- Job: keep solder splashes and fingers off the rails and belt under a soldering robot's moving table.
- Datum: top of the two end blocks, z = 0; x along travel, y across, both from the middle.
- End blocks: x = ±281 to ±293, each with M3 threads at x = ±287, y = ±18. The bed between them is 176 wide.
- The carriage passes beneath with its top at z = -3. Its arms rise outside y = ±101 to carry the table, whose underside passes at z = +4.
- Between carriage and arms run two open grooves, y = ±92 to ±101, with floors at z = -16.
- Load: own weight, and a hand pressing with 20 N at mid-span. Nothing may rub.
- Hot solder drops and flux; operators wipe it by hand.
- 300 a year.

Only the end blocks can hold the cover, so it spans 574 mm with 3 mm of air below. A flat 1.5 mm steel sheet would sag about 2.8 mm under its own weight and nearly touch the carriage.

I fold a lip down each side, reaching z = -14. The section's second moment rises from 54 to about 2,900 mm⁴. Sag falls to 0.06 mm, and a 20 N hand adds 20 × 574³ / (48 × 210,000 × 2,900) = 0.13 mm. Midway between the lips the sheet also dishes under that hand, by 0.017 × 20 × 192² / 64,900 = 0.19 mm, where 64,900 N·mm is its plate stiffness. Together that takes 0.38 mm of the 3 mm of air. The lips hang in the carriage's grooves, 2 mm above their floors, and make splashes take a detour.

The sheet is laser-cut and folded from DC01, 192 mm wide and 594 mm long, then powder-coated. Its top lies 2.5 mm under the table, so low button heads 1.65 mm high still pass. The ends and the lips' outer edges are broken by 0.3 mm, since hands wipe along them.

CAD program (CadQuery, mm):

```python
"""Y cover."""

import cadquery as cq

CLEAR = {3: 3.4, 4: 4.5, 5: 5.5, 6: 6.6}  # ISO 273 medium
SHEET = 1.5
EDGE_BREAK = 0.3  # on the cut edges of large panels, where a hand meets them
Y_TRAVEL = 400


def grid(us, vs):
    return [(u, v) for u in us for v in vs]


def pair(half, middle=0):
    return (middle - half, middle + half)


END_T = 12
COVER_SCREWS = pair(18)
Y_AXIS = dict(bed=293, rail=280, carriage=74, blocks=44, idler=-266, home=-Y_TRAVEL / 2, travel=Y_TRAVEL)
Y_COVER_HALF = 96
Y_COVER_T = SHEET
Y_COVER_LIP = 14


def cover_screws(axis):
    return grid(pair(axis["bed"] - END_T / 2), COVER_SCREWS)


broken = True

t, half, length = Y_COVER_T, Y_COVER_HALF, 2 * (Y_AXIS["bed"] + 4)

# Folded sheet, bent at an inside radius of one thickness
inside = (
    cq.Workplane("XY", origin=(0, 0, -Y_COVER_LIP))
    .box(length, 2 * (half - t), Y_COVER_LIP, centered=(True, True, False))
    .edges("|X and >Z")
    .fillet(t)
)
cover = (
    cq.Workplane("XY", origin=(0, 0, -Y_COVER_LIP))
    .box(length, 2 * half, Y_COVER_LIP + t, centered=(True, True, False))
    .edges("|X and >Z")
    .fillet(2 * t)
    .cut(inside)
)

cover = cover.cut(
    cq.Workplane("XY")
    .pushPoints(cover_screws(Y_AXIS))
    .circle(CLEAR[3] / 2)
    .extrude(t)
)

if broken:
    # both ends all round, and the outer lower edges of the lips
    cover = cover.edges("(<X or >X) or ((<Y or >Y) and <Z)").chamfer(EDGE_BREAK)

result = cover
```
